We need ten shafts a year for the pan axis of a flying camera. The camera head hangs on the shaft and turns endlessly.

Heights are from the underside of the bearing housing, up positive. A lip seal for a 30 mm shaft fills 0 to 5 mm. Two 25 mm bore bearings, 12 mm wide, start at 6 and 24 mm. A gear with a 25 mm bore and 4 mm keyway sits from 42 to 54.5 mm, and two M25 × 1.5 locknuts, 7 mm each, follow.

The head's crossbar has its flat top at −15 mm. Four M5 screws rise through it at ±13 by ±20 mm. One 5 mm and two 4.5 mm cables pass up the middle, to a slip ring driven by a 16 mm rubber sleeve in the shaft's top.

The head weighs 15 kg, centred at −360 mm, and accelerates at 4.5 m/s². Drive torque peaks at 12 Nm. Rain reaches the lower end.

Sideways flight bends the shaft most, just under the lower bearing: 15 × 4.5 × 0.366 = 25 Nm. A 25 mm section with a 16 mm bore has 1,277 mm³, so the stress is 19 MPa. Strength is ample, and I choose 303 stainless because it turns well and resists rain at the seal.

Journals, thread and bore are turned in one chucking, which keeps them concentric. Diameters only step down upward: a 60 mm flange, the 30 mm seal journal, then 25 mm to the top. Everything slides on from above, and the shoulder at 6 mm locates the lower bearing.

The flange is 10 mm thick, so each M5 thread is two diameters deep. The 16 mm bore suits the sleeve and passes the three cables; its lower edge is eased by 1 mm. A 4 × 8 mm keyseat, 2.5 mm deep, sits within the gear's height. At 69.5 mm the shaft ends 1 mm above the nuts.

The part in CadQuery (millimetres):

```python
"""Pan shaft."""

import cadquery as cq

Z_TILT = 159
Z_YOKE_BAR, Z_LOW_BEAM = (Z_TILT + rise for rise in (330, 380))
BEARING = {"7005": (25, 32, 47, 12)}  # bore, inner ring, outside, width
LEAD = 0.4  # lead-in chamfer
KEY_W = 4  # DIN 6885
TUBE = 40
PAN_FLOOR = 6
PAN_SEAL = (30, 40, 5)
PAN_BORE = 16
PAN_FLANGE_D, PAN_FLANGE_T, PAN_FLANGE_SCREWS = 60, 10, [(x, y) for x in (-13, 13) for y in (-20, 20)]
PAN_KEY_L = 8
PAN_KEY_Z = 47
PAN_SHAFT_END = 69.5
BAR_H = 30


def make_pan_shaft():
    foot = Z_YOKE_BAR + BAR_H / 2 - (Z_LOW_BEAM - TUBE / 2)
    flange, seal, seat, bore = PAN_FLANGE_D / 2, PAN_SEAL[0] / 2, BEARING["7005"][0] / 2, PAN_BORE / 2
    profile = [
        (bore + 1, foot), (flange - LEAD, foot), (flange, foot + LEAD), (flange, foot + PAN_FLANGE_T), (seal, foot + PAN_FLANGE_T),
        (seal, PAN_FLOOR - LEAD), (seal - LEAD, PAN_FLOOR), (seat, PAN_FLOOR),
        (seat, PAN_SHAFT_END - 1), (seat - 1, PAN_SHAFT_END), (bore + LEAD, PAN_SHAFT_END), (bore, PAN_SHAFT_END - LEAD), (bore, foot + 1),
    ]
    shaft = cq.Workplane("XZ").polyline(profile).close().revolve(360, (0, 0), (0, 1))
    keyway = (
        cq.Workplane("YZ", origin=(seat - 2.5, 0, PAN_KEY_Z))
        .slot2D(PAN_KEY_L, KEY_W, 90)
        .extrude(KEY_W)
    )
    screws = (
        cq.Workplane("XY", origin=(0, 0, foot))
        .pushPoints(PAN_FLANGE_SCREWS)
        .circle(5 / 2)
        .extrude(PAN_FLANGE_T)
    )
    return shaft.cut(keyway).cut(screws)


result = make_pan_shaft()
```
